Three circuit boards, under 1 kg together, have to sit above the battery in a delivery robot's base. Take the top of the bottom plate and the robot's centre as datum, with x to the right and y forward. The battery is 160 wide, 200 long and 80 high, centred; the next plate is 134 up.

One board, 156 x 104, is centred at y 68, with M3 holes at x -73, 8 and 73, 47 fore and aft of its middle. Two of 76 x 120 are centred at x ±40, y -50, with holes at ±33 and ±55 from their middles. The bottom plate has M4 threads at x ±100, y -70 and 90. Side walls whose inner faces are at x ±83.5 fix to this part at y -66 and 86, at heights 23 and 63. Axle caps 32 wide and 50 long, centred at x ±117, y 50, must drop past it. Build 1,000 a year.

A bridge over the battery uses the space that is left: one sheet with two legs and two outward feet. I laser-cut and bend it from 2 mm galvanised steel, which needs no paint and holds pressed-in fasteners well.

The top's underside is at 82 mm, 2 mm over the battery, and the legs clear its sides by 1.5 mm. Their outer faces lie at 83.5 mm, so the side walls bolt flat against them; four 4 mm holes in each leg take flush M4 studs. The legs and feet are 180 mm long, but the top runs to 244 mm to carry the boards' outer ends.

Fourteen 4.2 mm holes take pressed-in M3 standoffs, so each board is fitted from above with no loose nuts beneath. The feet reach x 107 and would block the axle caps, so each is notched back to x 98 over a length of 58 mm.

The part in build123d (millimetres):

```python
"""Board tray. Heights count from the floor, which is 34 mm below the top of the bottom plate."""

from build123d import *

FAR = 300
CUT, SIDES = Mode.SUBTRACT, (-1, 1)


def pair(x, y):
    return [(s * x, y) for s in SIDES]


def four(x, y):
    return [(sx * x, sy * y) for sy in SIDES for sx in SIDES]


def about(centres, spots):
    return [(x + u, y + v) for x, y in centres for u, v in spots]


def upright_plane(y):
    """Sketches on it are in x and z."""
    return Plane.XZ.offset(-y)


BOTTOM_Z = 30
PLATE = 4
BOTTOM_TOP = BOTTOM_Z + PLATE
CLEAR = {3: 3.4, 4: 4.5, 5: 5.5, 6: 6.6, 8: 9}
SHEET = 2
STANDOFF_D = 4.2
WHEEL_Y = 50
CASTOR_X = 117
CAP_ROOM = 58
TRAY_Z, TRAY_LEG, TRAY_W, TRAY_MID, TRAY_DECK = 116, 82.5, 180, 10, (158, 244)
TRAY_SCREWS = about([(0, TRAY_MID)], four(100, 80))
TRAY_PATH = [(s * x, z) for s in SIDES for x, z in ((107, BOTTOM_TOP + SHEET / 2), (TRAY_LEG, BOTTOM_TOP + SHEET / 2), (TRAY_LEG, TRAY_Z + SHEET / 2))[::-s]]
ARCH_STUDS = about([(TRAY_MID, 77)], four(76, 20))
POWER_AT = (0, 68)
POWER_HOLES = [(x, s * 47) for x in (-73, 8, 73) for s in SIDES]
DRIVE_AT = [(s * 40, -50) for s in SIDES]
DRIVE_HOLES = four(33, 55)
TRAY_STANDOFFS = about([POWER_AT], POWER_HOLES) + about(DRIVE_AT, DRIVE_HOLES)


def discs(d, spots):
    return [Pos(*spot) * Face(Wire.make_circle(d / 2)) for spot in spots]


def pad(w, h, r, at=(0, 0)):
    face = Face(Wire.make_rect(w, h))
    return Pos(*at) * face.fillet_2d(r, face.vertices())


def through(plane, faces, deep):
    """Cutters for faces sketched on a plane, to both its sides."""
    return [Solid.extrude(plane.offset(-deep) * face, plane.z_dir * 2 * deep) for face in faces]


def folded(plane, path, thick, width):
    """A strip bent along path, which is its middle, with an inside radius of one thickness."""
    runs = [(Vector(b) - Vector(a)).normalized() for a, b in zip(path, path[1:])]
    outs = [((a + b) / (1 + a.dot(b))).cross(Vector(0, 0, thick / 2)) for a, b in zip([runs[0], *runs], [*runs, runs[-1]])]
    face = Face(Wire.make_polygon([Vector(p) + o * s for s in SIDES for p, o in list(zip(path, outs))[::s]]))
    for corner, a, b in zip(path[1:], runs, runs[1:]):
        for radius, s in ((thick, 1), (2 * thick, -1)):
            face = face.fillet_2d(radius, [face.vertices().sort_by_distance(Vector(corner) + (b - a).normalized() * s * thick)[0]])
    return through(plane, [face], width / 2)[0]


with BuildPart() as tray:
    add(folded(upright_plane(TRAY_MID), TRAY_PATH, SHEET, TRAY_W))
    with BuildSketch(Plane.XY.offset(TRAY_Z)):
        RectangleRounded(*TRAY_DECK, 4)
    extrude(amount=SHEET)
    add([*through(Plane.XY, [*discs(STANDOFF_D, TRAY_STANDOFFS), *discs(CLEAR[4], TRAY_SCREWS)], FAR), *through(Plane.YZ, discs(4, ARCH_STUDS), FAR)], mode=CUT)
    add(through(Plane.XY, [pad(38, CAP_ROOM, 3, at) for at in pair(CASTOR_X, WHEEL_Y)], FAR), mode=CUT)  # its feet leave the axles' way free

result = tray.part
```
